Design the cutting jaw of a hand bolt cutter for 8 mm soft steel rod. Two of the same piece face each other, one turned over. Datum: midway between the two jaw bolts, x toward the handles, y toward this jaw.

It rocks on a 13.96 mm bush at (-0.4, 19.4), between plates 8.6 mm apart that reach 12.5 mm ahead. A 7.96 mm bolt at (75.5, 25) drives the tail in an 8.9 mm slot, whose floor is at least 9.4 mm behind the bolt. A loose roller, 6 mm thick and 8 mm long, at (1.5, 0) must keep both jaws in step.

In this position, nearly shut, the edges stand 0.16 mm apart. Opening rocks the jaw 12.5 degrees, until the tails stop each other with their bolts 17 mm apart. The pivot can be reset 0.3 mm closer. The rod pushes with 18 kN, 21 mm ahead; the bush carries 23 kN. Aim for 1,000 cuts outdoors. We need 40,000 a year.

A hard edge on a tough body points to 42CrMo4: drop forged, milled, quenched and tempered to about 45 HRC, induction hardened at the edge to 56 to 61 HRC, then ground and blackened.

At 8.5 mm thick the jaw has 0.1 mm of play between the plates. The 14 mm bore sees 23,000/(14 × 8.5) = 193 MPa. Bevels of 32 degrees on both faces make a 64 degree edge. The edge runs to 9 mm ahead of the datum, under the plates, because opening swings that end forward to 13 mm, just clear of them.

The roller sits in a 6.1 mm round notch. The lip ahead of it stands 0.4 mm off the middle, which leaves room for the closer setting. Behind it the heel slopes away to 2.6 mm; left at 0.4 mm, it would cross the middle by 0.5 mm when the jaw opens. The tail eye has an 8.5 mm radius, so two of them stop at 17 mm.

The part in FreeCAD (millimetres):

```python
"""Jaw."""

from math import acos, atan2, copysign, cos, hypot, pi, radians, sin, tan

import FreeCAD as App
import Part
from FreeCAD import Vector

BOLT_Y = 19.5                      # jaw bolts, either side of the middle
ECCENTRIC = 0.4                    # throw of the bush that the jaw rocks on, toward the nose
POINTER_ANGLE = 12                 # the throw is turned this far inward
PIVOT = (-ECCENTRIC * cos(radians(POINTER_ANGLE)), BOLT_Y - ECCENTRIC * sin(radians(POINTER_ANGLE)))
TAIL = (75.5, 25)                  # tail bolt
DRAFT, POCKET_DRAFT = 5, 30        # of the forgings
FORGE_STOCK = 1
JAW_T = 8.5
NOSE_X, TAIL_R, JAW_RIM_R = -43.5, 8.5, 2
EDGE_END = -9                      # the edge runs on under the plates, since opening swings it forward
JAW_CONTOUR = [(NOSE_X + 3, 2, 3), (2, 5, 6), (14.5, -5.5, -10), (*TAIL, TAIL_R), (62.5, 44.7, -15),
               (-1.5, 4, 30), (13, -29, 66), (NOSE_X + 5, 4, 5)]
EDGE_GAP, EDGE_LAND = 0.16, 0.3
BEVEL, MILLED_BEVEL = 32, 30       # to the face: as ground, and in the run-out
RUN_OUT_TIP = (EDGE_END, -1, 0)    # of the cone in which the bevel ends
ROLLER_D = 6
NOTCH = (1.5, ECCENTRIC)           # behind the bolts, so that opening swings it evenly past them and it stays on the roller
NOTCH_D = ROLLER_D + 0.1
JAW_INSIDE = [(NOSE_X - 4, EDGE_GAP / 2), (EDGE_END + 0.5, EDGE_GAP / 2), (-6, NOTCH[1]), NOTCH, (9, 2.6)]
RECESS_AT, RECESS_L, RECESS_W = (40.5, 21.5), 29.5, 9
RECESS_DEPTH = 1
PIVOT_D = 14
LINK_D = 8
BLEND_R = 1.5


def contour(circles, z):
    """The outline of a belt laid anticlockwise round circles (x, y, r); r < 0 is a hollow."""
    outs = []
    for (x0, y0, r0), (x1, y1, r1) in zip(circles, circles[1:] + circles[:1]):
        dx, dy = x1 - x0, y1 - y0
        outs.append(atan2(dy, dx) - acos((r0 - r1) / hypot(dx, dy)))
    arcs = []
    for i, (x, y, r) in enumerate(circles):
        start = outs[i - 1]
        turn = (outs[i] - start) % copysign(2 * pi, r)
        arcs.append([Vector(x + r * cos(a), y + r * sin(a), z) for a in (start, start + turn / 2, start + turn)])
    edges = []
    for arc, following in zip(arcs, arcs[1:] + arcs[:1]):
        edges.append(Part.Arc(*arc).toShape())
        edges.append(Part.LineSegment(arc[2], following[0]).toShape())
    return Part.Wire(edges)


def drafted(circles, z, height, draft, rim_r):
    """A solid that narrows from the contour at z to a far end with a rounded rim."""
    end = z + height
    inset = abs(height) * tan(radians(draft))
    narrowed = [(x, y, r - inset) for x, y, r in circles]
    solid = Part.makeLoft([contour(circles, z), contour(narrowed, end)], True, True)
    rim = [e for e in solid.Edges if all(abs(v.Z - end) < 1e-5 for v in e.Vertexes)]
    return solid.makeFillet(rim_r, rim)


def jaw_forging():
    top = JAW_T / 2 + FORGE_STOCK
    x, y = RECESS_AT
    reach = (RECESS_L - RECESS_W) / 2
    recess = drafted(
        [(x - reach, y, RECESS_W / 2), (x + reach, y, RECESS_W / 2)],
        top, -RECESS_DEPTH - FORGE_STOCK, POCKET_DRAFT, BLEND_R,
    )
    half = drafted(JAW_CONTOUR, 0, top, DRAFT, JAW_RIM_R).cut(recess)
    return half.fuse(half.mirror(Vector(0, 0, 0), Vector(0, 0, 1))).removeSplitter()


# edge land, heel, roller notch and bolt holes
outline = [(JAW_INSIDE[0][0], -5), (JAW_INSIDE[-1][0], -5), *JAW_INSIDE[::-1]]
outline.append(outline[0])
inside = Part.Face(Part.makePolygon([Vector(x, y, -JAW_T) for x, y in outline])).extrude(Vector(0, 0, 2 * JAW_T))
for place, d in ((NOTCH, NOTCH_D), (PIVOT, PIVOT_D), (TAIL, LINK_D)):
    inside = inside.fuse(Part.makeCylinder(d / 2, 2 * JAW_T, Vector(*place, -JAW_T)))

bevel_y = EDGE_GAP / 2 - EDGE_LAND / 2 / tan(radians(BEVEL))  # where the bevel would meet the middle plane
bevel = Part.Face(Part.makePolygon([
    Vector(EDGE_END, bevel_y, 0),
    Vector(EDGE_END, bevel_y + JAW_T / tan(radians(BEVEL)), JAW_T),
    Vector(EDGE_END, bevel_y, JAW_T),
    Vector(EDGE_END, bevel_y, 0),
])).extrude(Vector(NOSE_X, 0, 0))
bevel = bevel.fuse(Part.makeCone(0, JAW_T, JAW_T * tan(radians(MILLED_BEVEL)), Vector(*RUN_OUT_TIP)))

result = (
    jaw_forging()
    .common(Part.makeBox(200, 200, JAW_T, Vector(-100, -100, -JAW_T / 2)))
    .cut(inside)
    .cut(bevel)
    .cut(bevel.mirror(Vector(0, 0, 0), Vector(0, 0, 1)))
    .removeSplitter()
)
Part.show(result)
```
